A ride-on mower's drive units hang under its two frame rails, each on two upright M10 bolts. The rails are thin-walled tube and would cave in under the bolts.

- Carry the bolt clamp straight through the rail: a tube 40 mm wide, 60 mm high, with 3 mm walls.
- Clamp force 20 kN per bolt. The bolt head is 16 mm across flats and sits on the rail's top face; the aluminium drive casing seats against the bottom face.
- Let an M10 bolt pass freely.
- The hole in the rail can be drilled to suit.
- Stay in place when the bolt is out, and keep water out of the rail.
- Four per mower, 4,000 a year.

The clamp has to reach the casing without passing through the rail's thin top and bottom walls, so the part is a plain tube as long as the rail is high: 60 mm. Its ends lie flush with both faces, and a weld round each end holds it and seals the hole. A proud bead would keep the bolt head and the casing off the tube, so countersink the rail's holes 1.5 mm deep for the weld and grind it flush.

A 16 mm tube with 2.5 mm walls leaves an 11 mm bore, 1 mm more than the bolt. Its section is 106 mm², so 20 kN gives 189 MPa, which mild steel S235 takes. The outside diameter equals the bolt head's width across flats, but the head's bearing face is only about 14.6 mm across. Alone it would press on 72 mm² of the ring at 276 MPa, above S235's yield of 235 MPa, and could bed in and slacken the bolt. Put a hardened M10 washer, 20 mm across and 2 mm thick, under each head to spread the clamp over the whole ring.

It's sawn from stock tube and deburred. Square ends matter most, as they set how evenly the bolt pulls.

CAD program (FreeCAD, mm):

```python
"""Axle sleeve."""

import FreeCAD as App
import Part
from FreeCAD import Vector

RAIL_H = 60
SLEEVE_D = 16
SLEEVE_WALL = 2.5

d = SLEEVE_D
wall = SLEEVE_WALL
length = RAIL_H

outer = Part.makeCylinder(d / 2, length)
bore = Part.makeCylinder(d / 2 - wall, length)

result = outer.cut(bore)
Part.show(result)
```
